Rain and splashes must not pass between the flange of an outdoor-rated (IP44) socket and the flat plastic cover that it is screwed to. Measured from the flange's centre, the cover's opening is a slot 70.2 mm wide and 74.8 mm high, centred 3.4 mm up, merged with a 39 × 16 mm rectangle with 2 mm corners, centred 33.1 mm down; the flange has a recess over it, 77.6 × 90.6 mm at the cover and 1.6 mm deep, with sides that lean inward by 16°. Four screws on a 60 × 68 mm pattern clamp through solid pads that come within 4.5 mm of the opening, and the seal has to stay in place on the cover while the socket is lowered on by hand, 30,000 times a year.

The pads stop the flange on the cover, so the recess alone sets the squeeze. A 2 mm sheet pressed into 1.6 mm gives 20%, however hard the screws are driven.

The gasket follows the edge of the opening as one closed ring, 3.1 mm wide. That is wider than it is thick, so it flattens instead of rolling over. It also leaves 1.4 mm to the screw pads, where the squeezed rubber can bulge. The overall size is 76.4 × 88.1 mm, which still enters the recess with its leaning sides.

EPDM stands weather and ozone. A soft grade of 40 Shore A is used, because the flange is plastic and is held at only four points.

The shape is flat and of one thickness, so it is cut from sheet with a steel-rule die and needs no mould. The sheet has an adhesive back, which holds the limp ring on the cover until the socket is screwed down.

The model, in build123d:

```python
"""Flange gasket."""

from math import radians, tan
from build123d import *

CUT = Mode.SUBTRACT
SOCKET_Y = 2.5
SOCKET_Z = 23
TILT = 15
FLANGE_Y = 5.3
GASKET_T, GASKET_W = 2, 3.1
LOCK_W = 37


def opening(grow=0):
    """The hole that passes the leaning socket, about the flange's middle"""
    with BuildSketch() as hole:
        with Locations((0, SOCKET_Y - FLANGE_Y + SOCKET_Z * tan(radians(TILT)))):
            SlotOverall(74.8 + 2 * grow, 70.2 + 2 * grow, rotation=90)
            with Locations((0, -36.5)):
                RectangleRounded(LOCK_W + 2 + 2 * grow, 16 + 2 * grow, 2 + grow)
    return hole.sketch


with BuildPart() as gasket:
    with BuildSketch():
        add(opening(GASKET_W))
        add(opening(), mode=CUT)
    extrude(amount=GASKET_T)

result = gasket.part
```
